It carries a knee brace's upper thigh cuff along a strut. Datum: the locking button's axis and the strut's metal face; y points away from the knee.

- Strut: 36 mm wide, from 3 mm below the face to 1.8 above, upper edges sloping to 29 mm. It ends between y = 23.5 (longest setting) and 87. Two 4 mm rivets at x = ±7, 10 mm short of that end, stand out 1.2 mm in front of it and 0.9 mm behind.
- Button: skirt 9.6 mm across and 5 long, behind the strut, with 3.2 travel. A cap shuts it in with two 2.2 mm thread-forming screws at x = ±8.5, y = −1.5.
- Cuff shell: 13 mm below the face; 4 mm rivets at x = ±7, y = 9 and 73.
- A strap 50 × 1.5 mm passes over the shell, y = 16 to 66.
- Sideways load at y = 41: 120 N at the shortest setting, 80 N at the longest. Along the strut: 200 N.
- No side slides in the mould.
- 4,000 a year.

The longest setting is the hard one, because the cuff then hangs beyond the strut's end. Between collar and strut end, 80 N becomes 80 × 53.75 / 36.25 = 119 N on one side wall. Glass-filled nylon is stiff enough, and the walls are about 3.4 mm thick there, thinning beyond. Four cross ribs tie them, one of them at y = 24.5, right by the strut's end.

A collar 10.5 mm long and two lips hold the strut in. Windows in the floor beneath them let the mould reach their undersides, so it needs no slides.

The channel leaves 0.3 mm on each side of the strut. The cup's bore is 9.8 mm, so the button is guided closely, and the cap's screws form their thread in 1.8 mm holes.

Bosses 2.4 mm high set the floor off the shell, and the strap runs through that gap between the two rivet rows.

The model, in CadQuery:

```python
"""Thigh slider. An ankle slider shares this code; its sleeve and the buckle riveted to it are left out here."""

import math
import cadquery as cq

SIDES = (-1, 1)
DRAFT = 1
SHUT_OFF = 3
PLAY = 0.2
PLATE_T = 2.5
PLATE_GAP = 5
PLATE_Z = PLATE_GAP / 2 + PLATE_T
BAR_T = 3
THIGH_BUTTON = 177
SHANK_END = 306
SHEATH_W = 36
SHEATH_T = 1.8
RIVET_X = 7
SHELL_Z = -BAR_T - 2 * PLATE_Z
FLOOR_Z, FLOOR_T = SHELL_Z + 2.4, 2  # the strap runs between floor and shell
SLIDER_W, SLIDER_TOP, COLLAR_W, COLLAR_Y, COLLAR_TOP = 41, 1, 45, (-18, -7.5), 4.2
CHEEK_W, CHEEK_Y, WALL_ROOT_R = 43.5, (26, 44), 1  # the walls are thick where the drawn-out strut ends, and run out between these
LIP_Y, LIP_X, LIP_TOP = (8, 22), 15.4, 3.2
RIB_X, RIB_T, BOSS_D = 13, 1.4, 7.5
CROSS_RIBS, CROSS_RIB_T, CROSS_RIB_FLARE, CROSS_RIB_Z = (-5, 24.5, 36, 48.5), 1.6, 1.4, -4.2  # they tie the walls at the collar and at the strut's end, under the end rivets
ROOF_Z, ROOF_T, ROOF_W = 3.3, 3, 24  # the ankle slider's sleeve, under the strap
ROOF_TOP = ROOF_Z + ROOF_T
BUTTON_SKIRT = 5
BUTTON_TRAVEL = 3.2
CUP_D = 13.2
CUP_BORE = 9.8
CAP_EAR_D = 5.6
CAP_PILOT_D = 1.8
CAP_SCREWS = [(-8.5, -1.5), (8.5, -1.5)]
CUP_Z = -BAR_T - BUTTON_SKIRT - BUTTON_TRAVEL
UPPER_CUFF = 218
SHELL_T = 1.5
SHELL_RIVET_Z = 32
RIVET_SEAT = 1.8
RIVET_PLAY = 0.2
LONG_RIVET = (4, RIVET_SEAT - SHELL_Z + SHELL_T)
RIVET_HOLE = LONG_RIVET[0] + RIVET_PLAY


def tan(a): return math.tan(math.radians(a))


def rect(x0, x1, y0, y1, z=0):
    return cq.Workplane("XY", origin=((x0 + x1) / 2, (y0 + y1) / 2, z)).rect(abs(x1 - x0), abs(y1 - y0))


def discs(d, places=((0, 0),), z=0):
    return cq.Workplane("XY", origin=(0, 0, z)).pushPoints(places).circle(d / 2)


def shape(corners, plane="XY", origin=(0, 0, 0)):
    """A polygon."""
    return cq.Workplane(plane, origin=origin).polyline(corners).close()


def both_sides(half):
    """The corners of an outline that is symmetric about its Y axis."""
    return [*half, *[(-x, y) for x, y in half[::-1]]]


def pair(y):
    return [(-RIVET_X, y), (RIVET_X, y)]


def slider_reliefs():
    """The windows in a slider's floor, up to the undersides of its collar and its lips."""
    wall, roof, low = SHEATH_W / 2 + 0.3, SHEATH_T + 0.3, SHELL_Z - 1
    section = both_sides([(wall + (0.15 - low) * tan(SHUT_OFF), low), (wall, 0.15), (ROOF_W / 2, ROOF_Z)])
    grow = (roof - low) * tan(SHUT_OFF)
    windows = rect(-COLLAR_W, COLLAR_W, COLLAR_Y[0] - 2, COLLAR_Y[1] + 0.3 + grow, low).extrude(roof - low, taper=SHUT_OFF)
    for side in SIDES:
        windows = windows.union(
            rect(side * (LIP_X - 0.2 - grow), side * COLLAR_W, LIP_Y[0] - 0.2 - grow, LIP_Y[1] + 0.2 + grow, low)
            .extrude(roof - low, taper=SHUT_OFF)
        )
    return windows.intersect(shape(section, "XZ", (0, SHANK_END, 0)).extrude(2 * SHANK_END))


def slider_rows(middle):
    return [middle + k * SHELL_RIVET_Z for k in (-1, 1)]


middle = UPPER_CUFF - THIGH_BUTTON

top, end, half, inside = FLOOR_Z + FLOOR_T, slider_rows(middle)[-1] + 7, SLIDER_W / 2, SHEATH_W / 2 + 0.25
rivets = [place for y in slider_rows(middle) for place in pair(y)]
walls = both_sides([(CHEEK_W / 2, COLLAR_Y[1] - 1), (CHEEK_W / 2, CHEEK_Y[0]), (half, CHEEK_Y[1]), (half, end - 3)])
channel = both_sides([(inside, top), (inside + (ROOF_TOP - top) * tan(DRAFT / 2), ROOF_TOP)])
flare = [(RIB_X, CROSS_RIB_T / 2), (half - 1, CROSS_RIB_T / 2 + CROSS_RIB_FLARE)]
cross_rib = both_sides([*[(x, -y) for x, y in flare], *flare[::-1]])

slider = (
    shape(walls, origin=(0, 0, FLOOR_Z))
    .extrude(SLIDER_TOP - FLOOR_Z, taper=DRAFT)
    .cut(shape(channel, "XZ", (0, end, 0)).extrude(2 * end).edges("|Y and <Z").fillet(WALL_ROOT_R))
    .union(rect(-RIB_X - 4, RIB_X + 4, 0, end, FLOOR_Z).extrude(FLOOR_T).edges("|Z").fillet(2))
)
collar = (
    rect(-COLLAR_W / 2, COLLAR_W / 2, *COLLAR_Y, FLOOR_Z)
    .extrude(COLLAR_TOP - FLOOR_Z, taper=DRAFT)
    .edges("|Y and >Z")
    .chamfer(2.8)
)
slider = slider.union(collar)
for side in SIDES:
    lip = rect(side * LIP_X, side * CHEEK_W / 2, *LIP_Y, FLOOR_Z).extrude(LIP_TOP - FLOOR_Z, taper=DRAFT)
    rib = rect(side * RIB_X - RIB_T / 2, side * RIB_X + RIB_T / 2, CROSS_RIBS[0], end - 1, top).extrude(-BAR_T - PLAY - top, taper=DRAFT)
    slider = slider.union(lip).union(rib)
for y in CROSS_RIBS:
    slider = slider.union(shape(cross_rib, origin=(0, y, top)).extrude(CROSS_RIB_Z - top, taper=DRAFT))
slider = slider.cut(slider_reliefs())
for d, places, height in ((CUP_D, [(0, 0)], -BAR_T - PLAY), (CAP_EAR_D, CAP_SCREWS, CROSS_RIB_Z)):
    slider = slider.union(discs(d, places, top).extrude(height - top, taper=DRAFT))
    slider = slider.union(discs(d, places, FLOOR_Z).extrude(CUP_Z - FLOOR_Z))
slider = slider.union(discs(BOSS_D, rivets, FLOOR_Z).extrude(SHELL_Z - FLOOR_Z))
for d, places in ((CUP_BORE, [(0, 0)]), (CAP_PILOT_D, CAP_SCREWS), (RIVET_HOLE, rivets)):
    slider = slider.cut(discs(d, places).extrude(SHELL_Z))

result = slider
```
